Design the anticlockwise propeller, seen from above, of a 78 g ducted quadcopter; each aircraft has two, so 200,000 are needed a year. It fits a plain 1.00 mm steel shaft that stands 4.6 mm above the flat top of a 10.5 mm motor bell. Each rotor must lift 0.19 N in a hover near 17,000 rpm, and runs to 24,000 rpm; the motor's peak torque is 3 mN·m. From the bell's top, the duct wall has a radius of 25.6 mm at 2 mm up and widens above, guard bars pass 7 mm up, and struts below rise to the bell's level at the wall. Owners replace broken propellers themselves with a small lever, and blades will strike fingers and curtains.

Lift in a small duct calls for much blade area, so there are three broad blades on a 48 mm circle, at least 1.6 mm from the wall. The chord is about 12 mm at two thirds of the radius. The pitch falls from 26° near the hub to 15° at the tip.

PA6 is tough enough to bend on a strike. At 24,000 rpm a 0.16 g blade centred at 14 mm pulls 0.00016 × 0.014 × 2513² = 14 N, or 2.3 MPa on 6 mm² near the root. Blades thin from 1 mm at the hub to 0.64 mm at the tip, which still fills in the mould.

The bore is 0.97 mm over a 4 mm length, a press fit with no screw. Its hold against 3 mN·m needs a test with conditioned nylon. The 8 mm hub is hollow underneath, and its rim stands 0.8 mm above the bell, so a lever can get under it.

The model, in build123d:

```python
"""Propeller CCW. Turns anticlockwise, seen from above."""

import math
from build123d import *

DRAFT = 1
SHAFT_D = 1
PROP_D, HUB_D, HUB_H, HUB_HOLE_R = 48, 8, 5, 2.6
PRY_GAP, HUB_GRIP = 0.8, (0.35, 4.35)  # room for a lever under the hub's rim; where the bore is tight
HUB_BORE = SHAFT_D - 0.03  # held to 0.01 by the core pin; pressed on once the nylon has taken up its moisture
BLADE_ROWS = [(2.6, 2.1, -2.1, 4.1, 1.4, 1), (6.5, 3.6, -3.6, 4.6, 1.1, 0.85), (11, 4.9, -5.2, 5.1, 1, 0.75), (15.5, 5.3, -5.9, 5.2, 1.2, 0.7),
              (20, 4.8, -5.4, 4.9, 1.7, 0.66), (24.5, 3.5, -3.9, 4.4, 2.4, 0.64)]
BLADE_CAMBER = 0.045
BLADE_SHARES = (0.85, 1.15, 0.95)  # of the thickness at trailing edge, middle and leading edge; the edges keep the least wall that fills
UP = (Align.CENTER, Align.CENTER, Align.MIN)
DOWN = (Align.CENTER, Align.CENTER, Align.MAX)


def lean(height, angle=DRAFT):
    return height * math.tan(math.radians(angle))


def post(x, y, d, start, end, taper=0.0):
    """A round pin of diameter d at height start; it narrows toward end by the taper."""
    radii = [d / 2, d / 2 - lean(abs(end - start), taper)][::1 if end > start else -1]
    with BuildPart() as pin, Locations((x, y, min(start, end))):
        if taper:
            Cone(*radii, abs(end - start), align=UP)
        else:
            Cylinder(d / 2, abs(end - start), align=UP)
    return pin.part


def turned(*runs):
    """A body about z. Each run is an (r, z) corner, or a list of three points on an arc."""
    runs = [run if isinstance(run, list) else [run] for run in runs]
    with BuildPart() as body:
        with BuildSketch(Plane.XZ):
            with BuildLine():
                for run, following in zip(runs, runs[1:] + runs[:1]):
                    if len(run) == 3:
                        ThreePointArc(*run)
                    if run[-1] != following[0]:
                        Line(run[-1], following[0])
            make_face()
        revolve(axis=Axis.Z)
    return body.part


def camber_line(row, past=0.0):
    """Trailing edge, middle and leading edge of a blade that lies along +x, run on past its edges."""
    r, lead, trail, lead_z, trail_z, _ = row
    rise = (lead_z - trail_z) / (lead - trail)
    return [Vector(r, trail - past, trail_z - past * rise), Vector(r, (lead + trail) / 2, (lead_z + trail_z) / 2 + BLADE_CAMBER * (lead - trail)), Vector(r, lead + past, lead_z + past * rise)]


def blade_section(row):
    thick = [Vector(0, 0, row[5] * share / 2) for share in BLADE_SHARES]
    with BuildLine() as outline:
        upper, lower = ([p + t * side for p, t in zip(camber_line(row), thick)] for side in (1, -1))
        ThreePointArc(*upper)
        Line(upper[2], lower[2])
        ThreePointArc(*lower[::-1])
        Line(lower[0], upper[0])
    return outline.wire()


def hub_relief():
    """Above its grip the bore runs clear of the shaft."""
    return post(0, 0, SHAFT_D + 0.15, HUB_GRIP[1], HUB_H + 1, -0.6)


with BuildPart() as blade:
    add(Solid.make_loft([blade_section(row) for row in BLADE_ROWS]))
    Cylinder(PROP_D / 2, 20, rotation=(0, 0, 180), mode=Mode.INTERSECT)
with BuildPart() as propeller:
    add(post(0, 0, HUB_D, PRY_GAP, HUB_H, 0.6).rotate(Axis.Z, 60))
    fillet(propeller.edges().group_by(Axis.Z)[-1], 0.3)
    add([blade.part.rotate(Axis.Z, angle) for angle in (0, 120, 240)])
    Cylinder(2, HUB_H - 1, align=UP)
    add(turned((1.4, 0), (HUB_D / 2 - 0.7, 0), (HUB_D / 2 - 0.75, HUB_H - 0.8), (1.45, HUB_H - 0.8)), mode=Mode.SUBTRACT)
    with Locations((0, 0, HUB_H)), PolarLocations(HUB_HOLE_R - 0.1, 2, 30):
        Cylinder(0.55, 1.1, align=DOWN, mode=Mode.SUBTRACT)
    add(turned((0, 0), (SHAFT_D / 2 + 0.3, 0), *[(HUB_BORE / 2, z) for z in HUB_GRIP], (0, HUB_GRIP[1])), mode=Mode.SUBTRACT)  # tight on the 1 mm shaft
    add(hub_relief(), mode=Mode.SUBTRACT)

result = propeller.part
```
